- Lower end of a picking robot's moving platform; it holds the bearings of the turning tool spindle.
- Datum: the lower end of a 110 × 106 mm carbon tube, on its axis. The nose hangs from this tube.
- Two angular contact bearings, 55 mm outside diameter and 26 mm long together, have their upper face 5 mm below the datum.
- A retainer ring, 74 mm across, presses on them from above with six M4 screws on a 65 mm circle.
- A 45 mm locknut turns directly under the bearings.
- A tool flange turns from 40 mm below the datum.
- Load 58 mm below the datum: 200 N downward, 140 N sideways, reversing in each cycle.
- Accelerated at 2.3 g; keep it light. 60 a year.

The spindle must run true to the tube, so the tube's socket and the bearing seat are turned in one chucking, from 6061 bar.

The socket is 110.2 mm wide and 20 mm deep, which leaves 0.1 mm all round for epoxy. Below it the 55 mm seat ends on a 4 mm lip with a 49 mm opening, in which the locknut turns freely. The retainer's ledge lies 0.3 mm under the bearings' upper face, so that the ring presses on the bearings and not on the nose.

Much of the 128 mm body would be dead weight. A groove from below, 76 to 118 mm in diameter and 25 mm deep, leaves a 5 mm outer wall and a floor of 4.7 mm. Its inner edge stays 3.5 mm clear of the M4 threads. The top tapers to 116 mm toward the tube.

The model, in CadQuery:

```python
"""Nose. z points up; the datum, the tube's lower end, is at z = -193."""

import cadquery as cq

EDGE = 0.5  # lead-in chamfer of turned edges and seats
CLAMP_GAP = 0.3  # is left under a ring that must bear on a bearing
BOND = 0.2  # on diameter, for epoxy
PITCH = {3: 0.5, 4: 0.7, 5: 0.8, 6: 1, 8: 1.25, 10: 1.5, 12: 1.75}
SKIRT_D = 110
NOSE_D, NOSE_TOP, NOSE_BOTTOM, NOSE_SOCKET, NOSE_ROOM_D, NOSE_FLOOR, NOSE_LIP_D = 128, -173, -228, 20, 104, -198, 49
NOSE_TAPER, NOSE_RIM_D = 16, 116
NOSE_GROOVE_D, NOSE_GROOVE_BORE, NOSE_GROOVE = 118, 76, 25  # lightens it from below
SPINDLE_BEARING = (30, 55, 13)
RETAINER_PCD = 65
RETAINER_THREAD = 10
LOCKNUT_TOP, NOSE_LEDGE = NOSE_FLOOR - 2 * SPINDLE_BEARING[2], NOSE_FLOOR - CLAMP_GAP


def tapped(body, z, pcd, count, size, depth):
    """A metric thread; a blind one is drilled two and a half pitches deeper."""
    places = cq.Workplane("XY", origin=(0, 0, z))
    return (
        body.copyWorkplane(places)
        .polarArray(pcd / 2, 0, 360, count)
        .hole(size, depth)
        .copyWorkplane(places)
        .polarArray(pcd / 2, 0, 360, count)
        .hole(round(size - PITCH[size], 1), depth + 2.5 * PITCH[size])
    )


def nose_section():
    """Half the section of the turned piece, with its corners broken."""
    socket = NOSE_TOP - NOSE_SOCKET
    chamfer = 3
    outer, rim = NOSE_D / 2, NOSE_RIM_D / 2
    skirt, room = (SKIRT_D + BOND) / 2, NOSE_ROOM_D / 2
    seat, lip = SPINDLE_BEARING[1] / 2, NOSE_LIP_D / 2
    return cq.Workplane("XZ").polyline([
        (outer - chamfer, NOSE_BOTTOM),
        (outer, NOSE_BOTTOM + chamfer),
        (outer, NOSE_TOP - NOSE_TAPER),
        (rim, NOSE_TOP),
        (skirt + EDGE, NOSE_TOP),
        (skirt, NOSE_TOP - EDGE),
        (skirt, socket),
        (room + EDGE, socket),
        (room, socket - EDGE),
        (room, NOSE_LEDGE),
        (seat + EDGE, NOSE_LEDGE),
        (seat, NOSE_LEDGE - EDGE),
        (seat, LOCKNUT_TOP),
        (lip + EDGE, LOCKNUT_TOP),
        (lip, LOCKNUT_TOP - EDGE),
        (lip, NOSE_BOTTOM + EDGE),
        (lip + EDGE, NOSE_BOTTOM),
    ]).close()


def make_nose():
    nose = nose_section().revolve(360, (0, 0, 0), (0, 1, 0))
    nose = tapped(nose, NOSE_LEDGE, RETAINER_PCD, 6, 4, RETAINER_THREAD)
    groove = (
        cq.Workplane("XY", origin=(0, 0, NOSE_BOTTOM))
        .circle(NOSE_GROOVE_D / 2)
        .circle(NOSE_GROOVE_BORE / 2)
        .extrude(NOSE_GROOVE)
    )
    return nose.cut(groove)


result = make_nose()
```
